Background: a sensor's cable has to lie in the T-slot of a pneumatic cylinder instead of hanging loose. A small holder, supplied loose with each sensor, keeps it there.

Sizes are from the slot's floor and centre line.

- Cable: 2.4 mm across, soft polyurethane jacket. The holder is pressed on by hand, anywhere along it, and the cable must lie below the slot's lips.
- Slot: mouth 5.3 mm wide; room under the lips 6.5 wide and 3.1 high; lips at least 1 mm thick.
- Goes in from above with a thumb, without tools, and must not lift out by itself. Once it is in, the cable must not escape from it.
- Takes up at most 6 mm of the slot's length and stays below the cylinder's surface, 4.1 mm above the floor.
- Ambient -25 to +70 °C.
- 100,000 a year.

One piece has to spring twice: open for the cable, and shut for the slot's mouth. PA6 is tough enough for that, and a single section drawn along the cable's axis needs only a simple two-part mould. It parts halfway along the 4.3 mm length, with 0.5° of draft each way.

Two inner arms form a 2.3 mm seat that grips the 2.4 mm cable. The throat above it is about 1.84 mm after rounding, 77 percent of the cable, so the cable snaps in. The arms' tips reach z = 4 and are about 5.35 across, more with the cable in. The 5.3 mouth therefore presses them shut.

Outside them, two wings 0.5 thick span 6.15. Each folds in about 0.43 to pass the mouth, then springs out under the lips at z = 2.7. Slits with round roots separate wings and arms.

The wings' roots are the weak spot: as plain cantilevers 2.2 long they see 1.5 × 0.5 × 0.43 / 2.2² = 7 percent strain. That must be tested, above all on dry nylon.

The model, in OpenSCAD:

```openscad
// Cable clip. Two arms snap over the cable, and the slot's mouth keeps them shut; two wings spring out under its lips.

$fn = 96;

CLIP_L = 4.3;
CLIP_H = 4;
CLIP_DRAFT = 0.5;
SEAT_D = 2.3;
SEAT_Z = 1.7;
THROAT = 1.8;
FOOT_W = 5;
FOOT_R = 1;
WING_SPAN = 6.2;
WING_H = 2.7;
WING_T = 0.5;
TIP_SPAN = 5.5;
TIP_T = 1;
TIP_R = 0.1;
WAIST = 3.9;            // across the arms at the wings' tips, which fold in so far
WAIST_R = 4;
SLIT_Y = 1.8;
SLIT_Z = 0.5;
SLIT_W = 0.5;

throat_z = SEAT_Z + sqrt(pow(SEAT_D, 2) - pow(THROAT, 2)) / 2;

// y, z and radius of each corner, counterclockwise from the foot
corners = [
    [FOOT_W / 2, 0, FOOT_R],
    [WING_SPAN / 2, WING_H, TIP_R],
    [WING_SPAN / 2 - WING_T, WING_H, TIP_R],
    [SLIT_Y + SLIT_W / 2, SLIT_Z, SLIT_W / 2],
    [SLIT_Y - SLIT_W / 2, SLIT_Z, SLIT_W / 2],
    [WAIST / 2, WING_H, WAIST_R],
    [TIP_SPAN / 2, CLIP_H, TIP_R],
    [TIP_SPAN / 2 - TIP_T, CLIP_H, TIP_R],
    [THROAT / 2, throat_z, TIP_R]
];
last = len(corners) - 1;

// The lip's round touches the throat's flank and the round seat
seat = [0, SEAT_Z];
lip_reach = SEAT_D / 2 + TIP_R;
lip_normal = heading(corners[last - 1], corners[last]) + 270;
lip_offset = (THROAT / 2) * cos(lip_normal) + (throat_z - SEAT_Z) * sin(lip_normal) - TIP_R;
lip_angle = lip_normal - acos(lip_offset / lip_reach);
lip = seat + lip_reach * [cos(lip_angle), sin(lip_angle)];

function heading(a, b) = atan2(b[1] - a[1], b[0] - a[0]);

// Arc along the outward normals; r is negative where the arc is hollow
function arc(centre, r, from, turn, inset) =
    let (n = ceil(abs(turn) * $fn / 360))
    [for (i = [0 : n])
        let (t = from + turn * i / n)
        centre + (r - inset) * [cos(t), sin(t)]];

function rounded(a, p, b, inset) =
    let (
        from = heading(a, p) - 90,
        turn = (heading(p, b) - heading(a, p) + 540) % 360 - 180,
        r = sign(turn) * p[2],
        mid = from + turn / 2,
        centre = [p[0], p[1]] - r / cos(turn / 2) * [cos(mid), sin(mid)]
    )
    arc(centre, r, from, turn, inset);

// Half of the section, from the foot to the bottom of the seat
function half_section(inset) = concat(
    [for (i = [0 : last - 1])
        each rounded(i == 0 ? [0, 0] : corners[i - 1], corners[i], corners[i + 1], inset)],
    arc(lip, TIP_R, lip_normal, lip_angle + 180 - lip_normal, inset),
    arc(seat, -SEAT_D / 2, lip_angle + 180, -90 - lip_angle, inset)
);

function section(inset) =
    let (half = half_section(inset))
    concat(half, [for (i = [len(half) - 2 : -1 : 0]) [-half[i][0], half[i][1]]]);

// Every wall drafts from the middle of the clip towards both ends
module clip() {
    end = section(CLIP_L / 2 * tan(CLIP_DRAFT));
    middle = section(0);
    n = len(middle);
    polyhedron(
        points = concat(
            [for (p = end) [-CLIP_L / 2, p[0], p[1]]],
            [for (p = middle) [0, p[0], p[1]]],
            [for (p = end) [CLIP_L / 2, p[0], p[1]]]
        ),
        faces = concat(
            [[for (i = [0 : n - 1]) i]],
            [for (k = [0, n], i = [0 : n - 1])
                let (j = (i + 1) % n)
                [k + j, k + i, k + n + i, k + n + j]],
            [[for (i = [n - 1 : -1 : 0]) 2 * n + i]]
        ),
        convexity = 8
    );
}

clip();
```
